A slotted steel stay stops a cabinet's rear door at 110 degrees. This part holds the stay's pin on the door.

Interfaces, from the door's inner face and its hinge axis:
- The pin is a shoulder screw, M6 with 9 mm of thread, screwed in from below. Its axis is vertical, 10 mm off the door's inner face and 120 mm from the hinge axis.
- The stay, 18 mm wide, swings just below the part and must not scrape the door.
- From the screw's seat up to the door's top flange there are 11.5 mm.

Someone leaning on the open door with 30 N at its edge, 546 mm from the hinge, pulls on the pin. The stay's line then passes 82 mm from the hinge. The door is steel sheet, 1.5 mm thick, and is painted afterwards. 200 a year.

The pull works out at 30 x 546 / 82 = 200 N. A thread in 1.5 mm sheet wouldn't hold that for long, so the pin gets a solid block, welded to the door's inner face.

The pin's axis stands 10 mm off the sheet, so a 20 mm square bar with the thread in its middle puts it there by itself, with no jig dimension to hold. The stay's half width is 9 mm, which leaves it 1 mm clear of the door.

I saw the bar to 10 mm. That takes all 9 mm of the screw's thread and leaves 1.5 mm under the flange. The M6 thread runs right through, so chips come out of it. Paint would stay on its flanks and jam the screw, so a silicone plug fills the whole thread while the door is painted. S235 welds to the door without trouble, and two faces sawn from bar are all the shaping it needs. The welds run up the block's two sides only and stop 2 mm above the screw's seat, as a bead along the lower edge would catch the stay.

CAD program (FreeCAD, mm):

```python
"""Stay block. The origin is on the pin's axis at the screw's seat, with z up; the door's inner face lies at y = -10."""

import FreeCAD as App
import Part
from FreeCAD import Vector


STAY_BLOCK = (20, 10)


def make_stay_block():
    side, length = STAY_BLOCK
    block = Part.makeBox(side, side, length, Vector(-side / 2, -side / 2, 0))
    corners = [e for e in block.Edges if e.BoundBox.ZLength > length / 2]
    block = block.makeFillet(2, corners)
    return block.cut(Part.makeCylinder(6 / 2, length))


result = make_stay_block()
Part.show(result)
```
